The drive end of a driverless pallet truck is wrapped in a skirt of 6 mm steel sheet, and this part ties the rear end of each skirt side to the front face of an 8 mm bulkhead, where it must sit flat. The bulkhead has two 9 mm holes for M8 screws, 17 mm inboard of the skirt's inner face and 62 and 108 mm above the floor; the screws go in from behind, and nobody can reach the front once the skirt is on. If the skirt snags while the truck drives forks first, one part may have to hold the whole peak thrust of 2.9 kN, pulling away from the bulkhead; 400 are needed a year, for indoor use.

Since no nut can be held in front of the bulkhead, the lug carries the threads itself. It is a flat plate of S235, 8 mm thick, laser cut, welded by one long edge to the skirt and tapped M8 after welding, so that heat does not spoil the threads. The weld is a fillet with a 4 mm throat along the front only: the bulkhead's edge stops 2 mm short of the skirt, and a fillet behind would keep the lug from sitting flat. The pull opens the front side, and loads the fillet with about 2900 × 17/8 = 6.2 kN, or 19 MPa over 80 × 4 mm. Eight millimetres gives each screw one diameter of thread.

The pull acts 17 mm from the weld. That bends an 80 × 8 mm section: 2900 × 17/853 = 58 MPa, well under the steel's 235. At 4 mm it would reach about 230 MPa and leave only half the thread.

The 80 mm height leaves 17 mm of plate beyond each hole centre, and the 32 mm width leaves 15 mm on the free side. The two free corners are rounded to 8 mm.

The model, in FreeCAD:

```python
"""Skirt lug, about the point midway between its holes, 85 mm above the floor.

x runs toward the skirt, whose inner face lies at x = 17, and y runs up; the plate's thickness is centred on z = 0.
"""

import FreeCAD as App
import Part
from FreeCAD import Vector

BODY_HALF = 346
LUG_T = 8
SKIRT_T = 6
SKIRT_LUG_X, SKIRT_LUG_Z, SKIRT_LUG = 323, (62, 108), (32, 80)


def holes(diameter, points):
    return [Part.makeCylinder(diameter / 2, LUG_T + 2, Vector(x, y, -LUG_T / 2 - 1)) for x, y in points]


edge, middle = BODY_HALF - SKIRT_T - SKIRT_LUG_X, sum(SKIRT_LUG_Z) / 2
width, height = SKIRT_LUG
lug = Part.makeBox(width, height, LUG_T, Vector(edge - width, -height / 2, -LUG_T / 2))
corners = [e for e in lug.Edges
           if abs(e.CenterOfMass.x - (edge - width)) < 0.01 and abs(e.CenterOfMass.z) < 0.01]
lug = lug.makeFillet(8, corners)
lug = lug.cut(holes(8, [(0, z - middle) for z in SKIRT_LUG_Z]))

result = lug
Part.show(result)
```
